Each rotor of a heavy drone needs a housing that joins its motor to the arm and shelters the speed controller. Take the origin where the vertical motor axis crosses the arm axis. The arm is a 30 mm carbon tube ending 55 mm away, with a 3.1 mm rivet hole underneath, 17 mm from its end. The motor stands 23 mm above the origin, on four M4 threads on a 40 mm circle, with a 30 mm pilot 1 mm high. Its turning end washer, 17.9 mm across, and screw reach 6.8 mm below that face. The controller, 66 × 34 mm, lies on a removable lid 17 mm below the origin; with its strapped plug it reaches 12.3 mm above the origin. The controller's supply and signal leads come through the arm tube in a 9 mm sleeve. Three phase leads go up to the motor, whose foot has four openings for leads and air, midway between the threads and 29 to 39.5 mm from the axis. Thrust is 72 N and peak torque 3 N·m, in ash and dust. Make 360 a year.

The pod carries thrust into the tube and must be thin, so it is milled from 6061 and anodised. A casting die would not pay at 360 a year.

The body is a 92 mm round cup, open below, with 1.5 mm walls and a 2.5 mm roof. Inside corners of 6.5 mm radius let a 12 mm cutter reach the 37.5 mm depth.

A slit sleeve grips 45 mm of tube with four M3 screws. Thrust puts about 5.6 N·m on the middle of that grip. A rivet hole underneath matches the tube's, so the motor stands upright and the pod cannot slide off.

The roof has a 30 mm recess for the pilot. In its middle a closed cup, 8 mm deep, keeps leads off the turning screw with 1.2 mm to spare, and its underside clears the strapped plug by 1.7 mm. Four 20 mm openings pass the phase leads and air. Four threaded bosses take the lid.

The model, in CadQuery:

```python
"""Motor pod. Origin: where the motor's axis crosses the arm's. Open below, with a slit sleeve that clamps the tube and a rivet that clocks it."""

from math import cos, radians, sin
import cadquery as cq

MOTOR_R = 865
M3_CLEAR = 3.4
M4_CLEAR = 4.5
PITCH = {3: 0.5, 4: 0.7, 5: 0.8}
LEAD_IN = 0.5
CLAMP_PLAY = 0.1
DUCT_D = 25
RIVET_HOLE = 3.1
FOLD_X = 376
SOCKET_D, SOCKET_L, SOCKET_DEPTH, SOCKET_RIVET = 33, 54, 40, 31
TUBE_D = 30
TUBE_L = 420
TUBE_X = FOLD_X + SOCKET_L - SOCKET_DEPTH
SLIT = 1
POD_R, POD_TOP, POD_BOTTOM, POD_WALL, POD_ROOF, POD_CORNER = 46, 23, -17, 1.5, 2.5, 6.5
NECK_X, NECK_W, SLEEVE_X, SLEEVE_W = -54, 36, -100, 34
SLEEVE_EAR, SLEEVE_EAR_L, SLEEVE_EAR_H, SLEEVE_BLEND = 26, 28, 5, 5.2
SLEEVE_SCREWS = [(x, y) for x in (-94, -78) for y in (-22, 22)]
SLEEVE_SLIT_X, NECK_BLEND_R = -65, 19
NECK_WALL, NECK_CEILING = 4, 10  # the room is lower under the blend
GUARD_D, GUARD_DEPTH, GUARD_T = 24, 8, 1   # a closed cup in the roof, round the turning shaft screw
POD_VENT_R = 31
POD_VENT_D = 20
LID_SCREW_R = 42
LID_BOSS = 3.5
LID_THREAD = 6
FOOT_PCD = 40
PILOT_D = 30
PILOT_RECESS = 1.2
OUTER_RING_D = 21.5


def polar(r, angles):
    return [(r * cos(radians(a)), r * sin(radians(a))) for a in angles]


DIAGONALS = (45, 135, 225, 315)
FOOT_HOLES = polar(FOOT_PCD / 2, DIAGONALS)
LID_HOLES = polar(LID_SCREW_R, DIAGONALS)


def pilot_depth(d, thread):
    """How deep the tap drill goes under a blind thread."""
    return thread + 3 * PITCH[d] + 0.5


def tapped(wp, d, thread):
    """A blind tapped hole, down from the current locations."""
    return wp.cboreHole(d - PITCH[d], d, thread, pilot_depth(d, thread))


TUBE_RIVET_X = FOLD_X + SOCKET_RIVET - TUBE_X


def pod_plan(inset=0):
    """A circle drawn out to the flat neck."""
    r, corner = POD_R - inset, cq.Vector(NECK_X + inset, NECK_W / 2 - inset / 2)
    side = (corner.Length ** 2 - r ** 2) ** 0.5
    touch = (corner * r ** 2 + cq.Vector(corner.y, -corner.x) * (r * side)) * (1 / corner.Length ** 2)
    return (
        cq.Workplane("XY", origin=(0, 0, POD_BOTTOM))
        .moveTo(touch.x, -touch.y)
        .threePointArc((r, 0), (touch.x, touch.y))
        .lineTo(corner.x, corner.y)
        .lineTo(corner.x, -corner.y)
        .close()
    )


TUBE_SEAT_X = TUBE_X + TUBE_L - MOTOR_R
POD_RIVET_X = TUBE_SEAT_X - TUBE_RIVET_X

ears = (
    cq.Workplane("YZ", origin=(NECK_X, 0, 0))
    .rect(2 * SLEEVE_EAR, 2 * SLEEVE_EAR_H)
    .extrude(SLEEVE_X - NECK_X)
)
sleeve = (
    cq.Workplane("YZ", origin=(NECK_X, 0, 0))
    .circle(SOCKET_D / 2)
    .extrude(SLEEVE_X - NECK_X)
    .union(ears)
    .edges("|X")
    .filter(lambda e: abs(e.Center().y) < SLEEVE_EAR - 1)
    .fillet(SLEEVE_BLEND)
)

# a waist between the ears and the neck
runout = SLEEVE_BLEND - (SLEEVE_BLEND ** 2 - (SLEEVE_BLEND - (NECK_W - SLEEVE_W) / 2) ** 2) ** 0.5
waist = SLEEVE_X + SLEEVE_EAR_L, NECK_X + runout
for side in (-1, 1):
    sleeve = sleeve.cut(
        cq.Workplane("XY")
        .box(waist[1] - waist[0], SLEEVE_EAR, 2 * POD_TOP)
        .edges("|Z")
        .fillet(SLEEVE_BLEND)
        .translate((sum(waist) / 2, side * (SLEEVE_W + SLEEVE_EAR) / 2, 0))
    )

pod = sleeve.union(pod_plan().extrude(POD_TOP - POD_BOTTOM))

# the neck's shoulders blend into the sleeve
pod = pod.cut(
    cq.Workplane("XY")
    .polyline([
        (NECK_X, NECK_BLEND_R),
        (NECK_X + POD_R - NECK_BLEND_R, POD_R),
        (NECK_X - 1, POD_R),
        (NECK_X - 1, NECK_BLEND_R),
    ])
    .close()
    .revolve(180, (0, 0, 0), (1, 0, 0))
)

# the room inside, round under the roof and drawn out to the neck below
bottom = cq.Workplane("XY", origin=(0, 0, POD_BOTTOM))
bosses = bottom.pushPoints(LID_HOLES).circle(LID_BOSS).extrude(POD_TOP - POD_BOTTOM)
neck_wall = (
    cq.Workplane("XY", origin=(NECK_X, 0, POD_BOTTOM))
    .rect(2 * NECK_WALL, 2 * POD_R)
    .extrude(POD_TOP - POD_BOTTOM)
)
round_plan = cq.Workplane("XY", origin=(0, 0, POD_BOTTOM)).circle(POD_R - POD_WALL)
for ceiling, plan in ((NECK_CEILING, pod_plan(POD_WALL)), (POD_TOP - POD_ROOF, round_plan)):
    height = ceiling - POD_BOTTOM
    room = (
        plan.extrude(height)
        .cut(bosses)
        .cut(neck_wall)
        .faces(">Z")
        .wires()
        .toPending()
        .offset2D(-POD_CORNER)
        .offset2D(POD_CORNER)
        .extrude(-height, combine=False)
    )
    pod = pod.cut(room)

pod = pod.union(
    cq.Workplane("XY", origin=(0, 0, POD_TOP)).circle(GUARD_D / 2).extrude(-(GUARD_DEPTH + GUARD_T))
)
pod = pod.cut(
    cq.Workplane("XY", origin=(POD_RIVET_X, 0, 0)).circle(RIVET_HOLE / 2).extrude(-SOCKET_D)
)

# the tube's seat, and the duct on into the room
bore_r = (TUBE_D + CLAMP_PLAY) / 2
pod = pod.cut(
    cq.Workplane("YZ", origin=(SLEEVE_X, 0, 0)).circle(bore_r).extrude(TUBE_SEAT_X - SLEEVE_X)
)
pod = pod.cut(
    cq.Workplane("YZ", origin=(SLEEVE_X, 0, 0)).circle(DUCT_D / 2).extrude(NECK_X - SLEEVE_X + 12)
)
pod = (
    pod.faces("<X")
    .edges("%CIRCLE")
    .filter(lambda e: abs(e.radius() - bore_r) < 0.01)
    .chamfer(LEAD_IN)
)
pod = pod.cut(
    cq.Workplane("XY", origin=(SLEEVE_X, 0, 0)).box(2 * (SLEEVE_SLIT_X - SLEEVE_X), 2 * POD_R, SLIT)
)

# M3 in the lower ears
pod = pod.cut(cq.Workplane("XY").pushPoints(SLEEVE_SCREWS).circle(3 / 2).extrude(POD_BOTTOM))
pod = pod.cut(cq.Workplane("XY").pushPoints(SLEEVE_SCREWS).circle(M3_CLEAR / 2).extrude(POD_TOP))

pod = (
    pod.faces(">Z")
    .workplane(origin=(0, 0, POD_TOP))
    .cboreHole(OUTER_RING_D, PILOT_D, PILOT_RECESS, GUARD_DEPTH)
    .pushPoints(FOOT_HOLES)
    .hole(M4_CLEAR)
    .polarArray(POD_VENT_R, 0, 360, 4)
    .hole(POD_VENT_D, POD_ROOF)
)
pod = tapped(
    pod.faces("<Z").workplane(origin=(0, 0, POD_BOTTOM)).pushPoints(LID_HOLES), 3, LID_THREAD
)

result = pod
```
